A bench-top robot arm stands on a round foot whose bolt circle doesn't match the bench. This part joins the two. Angles are seen from above, about the arm's vertical axis.
- Bench: four M8 threads on a 146 mm circle at 42°, 78°, 222° and 258°.
- Foot: 120 mm across and flat underneath. Four 9 mm holes pass through 14 mm thick lugs on a 106 mm circle, at 45° and every 90° on.
- The foot also has two locating holes, 6.02 mm wide and 7 mm deep, on the same circle at 90° and 270°. Its supply socket points to 0°.
- Load: 204 N m of tipping in any direction, 204 N m of twist, 200 N of weight.
- After a repair the arm must return to the same position.
- Stay inside a 200 mm circle.
- Indoor laboratory; 100 a year.

The two bolt circles are far enough apart for one flat disc to take both. I turn it from 6061-T6 bar, 170 mm across, which leaves 7.5 mm of metal outside the 9 mm bench holes. The bench screws go in first; their heads, 14 mm across, start 66 mm from the axis and clear the foot by 6 mm.

The thickness comes from the foot's screws. An M8 × 25 through a 14 mm lug leaves 11 mm for the thread, so the plate is 12 mm thick and tapped through. Tipping at 204 N m about the foot's edge pulls the worst screw with about 1.2 kN, which is light for M8 in aluminium.

Two 5.98 mm reamed holes hold pressed 6 mm dowels, which slide into the foot and bring it back to the same place, as long as the plate stays on the bench. But screws and dowels also fit with the foot half a turn round, and the arm would then run its program on the wrong side. So the plate has a mark for the supply socket to point at: a drilled spot 3 mm wide and 1 mm deep, at 0° and 78 mm from the axis. The plate itself also fits the bench both ways round, and is screwed down with the spot at 0°. All holes are drilled from the top in one setting. The upper rim has a 1 mm chamfer, and the plate is anodised black.

The part in build123d (millimetres):

```python
"""Bench plate."""

import math
from dataclasses import dataclass
from build123d import *

EDGE = 0.4  # lead-in chamfer
SEAT = 0.02
PITCH = {2: 0.4, 2.5: 0.45, 3: 0.5, 4: 0.7, 5: 0.8, 6: 1, 8: 1.25}  # ISO 261
CLEAR = {2: 2.4, 2.5: 2.9, 3: 3.4, 4: 4.5, 5: 5.5, 6: 6.6, 8: 9}  # ISO 273
PLATE_D, PLATE_T = 170, 12
BENCH_CIRCLE, BENCH_ANGLE, BENCH_SPREAD = 146, 60, 18
FOOT_CIRCLE = 106
FOOT_DOWEL = 6
MARK_CIRCLE, MARK_D, MARK_DEPTH = 156, 3, 1  # the foot's supply socket points at this spot


@dataclass
class Holes:
    """A pattern of like holes. face lies at their mouths and looks out of the metal; kind is drill, flat, ream or tap."""

    name: str
    kind: str
    d: float
    depth: float
    face: Plane
    spots: list
    blind: bool = False
    fine: float = 0

    @property
    def pitch(self):
        return self.fine or PITCH[self.d]

    @property
    def drill_d(self):
        return self.d - (self.pitch if self.kind == "tap" else 0.2 if self.kind == "ream" else 0)

    @property
    def drill_depth(self):
        return self.depth + self.blind * (3 * self.pitch if self.kind == "tap" else 0.8 if self.kind == "ream" else 0)


def rear(z):
    return Plane.XY.offset(z)


def at_angles(circle, *angles):
    return [(circle / 2 * math.cos(math.radians(a)), circle / 2 * math.sin(math.radians(a))) for a in angles]


def around(circle, count, start=0):
    return at_angles(circle, *(start + 360 * k / count for k in range(count)))


def cut_holes(*patterns):
    for holes in patterns:
        with Locations(holes.face), Locations(*holes.spots):
            Cylinder(holes.d / 2, holes.depth, align=HANGING, mode=Mode.SUBTRACT)
            if holes.drill_depth > holes.depth:
                Cylinder(holes.drill_d / 2, holes.drill_depth, align=HANGING, mode=Mode.SUBTRACT)


class Round(float):
    """A corner's radius, where a plain number is its chamfer."""


def half_section(outside, inside):
    """The sketch of a turned piece, from two rows of corners (diameter, z, chamfer or Round), both with z rising."""
    corners = [*outside, *reversed(inside)]
    with BuildSketch(Plane.XZ) as section:
        with BuildLine():
            Polyline(*[(c[0] / 2, c[1]) for c in corners], close=True)
        make_face()
        for d, z, size in (c for c in corners if len(c) == 3):
            corner = section.vertices().sort_by_distance((d / 2, z, 0))[0]
            (fillet if isinstance(size, Round) else chamfer)(corner, float(size))
    return section.sketch


HANGING = (Align.CENTER, Align.CENTER, Align.MAX)


def bench_plate_holes():
    bench = at_angles(BENCH_CIRCLE, *(BENCH_ANGLE + turn + side * BENCH_SPREAD for turn in (0, 180) for side in (1, -1)))
    return [Holes("bench screws", "drill", CLEAR[8], PLATE_T, rear(PLATE_T), bench),
            Holes("foot screws", "tap", 8, PLATE_T, rear(PLATE_T), around(FOOT_CIRCLE, 4, 45)),
            Holes("dowels", "ream", FOOT_DOWEL - SEAT, PLATE_T, rear(PLATE_T), around(FOOT_CIRCLE, 2, 90)),
            Holes("mark", "drill", MARK_D, MARK_DEPTH, rear(PLATE_T), at_angles(MARK_CIRCLE, 0), blind=True)]


def bench_plate_section():
    return half_section([(PLATE_D, 0, EDGE), (PLATE_D, PLATE_T, 1)], [(0, 0), (0, PLATE_T)])


with BuildPart() as plate:
    revolve(bench_plate_section(), Axis.Z)
    cut_holes(*bench_plate_holes())

result = plate.part
```
